A belt pulley at a robot's elbow needs a bearing on its outer side too, held by a part that bridges the pulley and lets the belt out; 50 are needed a year. From the face of the housing on which it stands, there is a 38 mm pilot 2.5 mm high and three M3 threads, 8 mm deep, at 23.5 mm radius, 75, 180 and 285° from the belt's direction; the pulley is 28 mm across and lies from 4 to 15 mm, its belt is 9 mm wide and 30.2 mm over both runs, and the bearing (19 mm outside, 6 mm wide) lies from 16 to 22 mm. The belt pulls with up to 134 N, the shaft's end screw and 12 mm washer stand out beyond the bearing, and a cover leaves 27 mm of height.

With a bearing on one side only, the belt would bend the shaft over. This cap gives it a second support: with the belt 14.5 mm from the inner bearing and 9.5 mm from the outer, the outer one takes 134 × 14.5 / 24 = 81 N.

It is a turned cup of 6061-T6, 56 mm across and 23.5 mm high. The 38 mm bore that fits the pilot also clears the belt round the pulley, and it is cut in one chucking with the bearing seat, so both bearings line up.

The seat is 19.02 mm, so the bearing slides, with 0.2 mm before the lip. Heat and tolerances then don't load the balls. A 16 mm hole in the lip clears the end screw's washer. One milled slot, 33 mm wide, lets both belt runs out. The three M3 × 25 screws sit in wells and avoid the slot.

The part in CadQuery (millimetres):

```python
"""Input cap. Bridges the pulley and carries the shaft's outer bearing; the belt leaves by its slot, along x. The housing's face, on which the cap stands, lies at z = 15"""

import math
import cadquery as cq


def polar(r, angle):
    return r * math.cos(math.radians(angle)), r * math.sin(math.radians(angle))


LEAD = 0.5
CLEAR = {2.5: 2.9, 3: 3.4, 4: 4.5, 5: 5.5, 6: 6.6, 8: 9, 10: 12, 12: 14}  # clearance holes
WELL_D = 6.5
SLIP = 0.02
INPUT_BEARING = (8, 19, 6)  # bore, od, width
INPUT_HUB = (56, 15)
INPUT_PILOT = (38, 17.5)
INPUT_LIP_D = 16
INPUT_SEATS, CAP_END, CAP_SLOT, CAP_SCREWS, CAP_SCREW_SEAT = (7, 31), 38.5, 33, [polar(23.5, a) for a in (75, 180, 285)], 34  # a bearing on each side of the pulley
END_PLAY = 0.2  # the outer bearing slides in the cap, and stands so far off its lip

(hub, face), ceiling = INPUT_HUB, INPUT_SEATS[1]
_, od, width = INPUT_BEARING
pilot_r = INPUT_PILOT[0] / 2
seat_r = (od + SLIP) / 2
lip = ceiling + width + END_PLAY

# The turned body, with its bores and their lead-in chamfers: (radius, height)
profile = [
    (pilot_r + LEAD, face),
    (hub / 2, face),
    (hub / 2, CAP_END - 1),
    (hub / 2 - 1, CAP_END),
    (INPUT_LIP_D / 2, CAP_END),
    (INPUT_LIP_D / 2, lip),
    (seat_r, lip),
    (seat_r, ceiling + 0.3),
    (seat_r + 0.3, ceiling),
    (pilot_r, ceiling),
    (pilot_r, face + LEAD),
]
cap = cq.Workplane("XZ").polyline(profile).close().revolve(360, (0, 0), (0, 1))

# The belt's slot
slot = cq.Workplane("XY", origin=(0, 0, face)).box(hub, CAP_SLOT, ceiling - face, centered=(False, True, False))
cap = cap.cut(slot)

# Screw holes, with wells for the heads
cap = (
    cap.faces(">Z")
    .workplane(origin=(0, 0, CAP_END))
    .pushPoints(CAP_SCREWS)
    .cboreHole(CLEAR[3], WELL_D, CAP_END - CAP_SCREW_SEAT)
)

result = cap
```
